- Body of the entry that brings a 9 mm silicone lead into an IP66 terminal box.
- Datum: the shoulder that faces the box, on the entry's axis.
- Box wall: 2 mm, with a 20.3 mm hole. Outside it lies a bonded seal, 1.5 mm thick: a rubber lip from 20.7 to 22.5 mm and a steel ring from there to 28 mm. Inside follow a 1 mm serrated washer and a 4 mm M20 x 1.5 lock nut.
- The lead is gripped by a rubber ring, 14.5 mm outside and 6.75 mm long, to be squeezed to 6 mm. On it lie a 1 mm steel ring, 14.2 mm across, and a hollow M16 x 1.5 screw with a plain 2 mm nose, 14 mm across.
- Pull on the lead: 180 N. The earth path runs through the body.
- Salt air; 1,000 a year.

The body carries two threads, a seal pocket and the earth path, so free-cutting brass suits it: it conducts, and it turns quickly. It is sawn from 25 mm hexagon bar, which gives the spanner flats for nothing, and turned from both ends.

The M20 neck is 11 mm long. The stack on it takes 8.5 mm, so 2.5 mm stands past the nut. Its thread runs out on a full shank at the shoulder, which centres the bonded seal. The shoulder is 24.5 mm across: it covers the rubber lip and bears on 1 mm of the steel ring.

The hexagon part is 16 mm long. Inside, a 14.5 mm pocket 6 mm deep holds the rubber, which is squeezed by 11% when it is pressed down to the pocket's mouth. Then 9 mm of M16 thread follows for the screw. The 10 mm bore passes the lead, and the body's two open ends are eased by 1 mm. The bore's edge in the pocket's floor lies in the lead's way too, and left sharp it can cut the soft jacket as the lead is threaded through. So that edge is rounded by 0.5 mm, which leaves the rubber a seat 1.75 mm wide.

The model, in FreeCAD:

```python
"""Lead gland."""

import math

import FreeCAD as App
import Part
from FreeCAD import Vector

M20 = 20
FINE = 1.5
ENTRY_L = 11
EASE = 1
SMALL_AF = 25
SMALL_L = 16
SCREW_THREAD = 16
SMALL_BORE = 10
SMALL_SEAL_Z = (1, 7)
SMALL_SEAL_D = SCREW_THREAD - FINE
SEAT_ROUND = 0.5  # spares the lead's jacket


def turned(profile, af):
    """A profile of (diameter, z) revolved, turned from hexagon bar."""
    points = [Vector(d / 2, 0, z) for d, z in profile]
    face = Part.Face(Part.makePolygon(points + points[:1]))
    piece = face.revolve(Vector(0, 0, 0), Vector(0, 0, 1), 360)

    radius = af / 2 / math.cos(math.radians(30))
    corners = [Vector(radius * math.cos(math.radians(60 * i)), radius * math.sin(math.radians(60 * i)), -100)
               for i in range(6)]
    bar = Part.Face(Part.makePolygon(corners + corners[:1])).extrude(Vector(0, 0, 200))
    return piece.common(bar)


def hexagon(af, start, end):
    """Profile over the corners of a hexagon, chamfered at both ends."""
    corners, land = 1.2 * af, af - 0.5
    rise = (corners - land) / 4
    return [(land, start), (corners, start + rise), (corners, end - rise), (land, end)]


def entry(d):
    """Profile of an entry's thread, which runs out on a full shank that centres the seal."""
    return [(d - 2 * EASE, -ENTRY_L), (d, -ENTRY_L + EASE), (d, 0)]


def mouth(d, z, inward):
    """Profile of a bore's mouth, eased for the cable, from the bore to the end face."""
    return [(d, z + inward * EASE), (d + 2 * EASE, z)]


seat, step = SMALL_SEAL_Z

result = turned([*entry(M20), *hexagon(SMALL_AF, 0, SMALL_L), *reversed(mouth(SCREW_THREAD, SMALL_L, -1)),
                 (SCREW_THREAD, step), (SMALL_SEAL_D, step), (SMALL_SEAL_D, seat), (SMALL_BORE, seat),
                 *mouth(SMALL_BORE, -ENTRY_L, 1)], SMALL_AF)
# The bore's edge in the pocket's floor
seat_edge = [edge for edge in result.Edges
             if abs(edge.CenterOfMass.z - seat) < 0.01 and abs(edge.Length - math.pi * SMALL_BORE) < 0.01]
result = result.makeFillet(SEAT_ROUND, seat_edge)
Part.show(result)
```
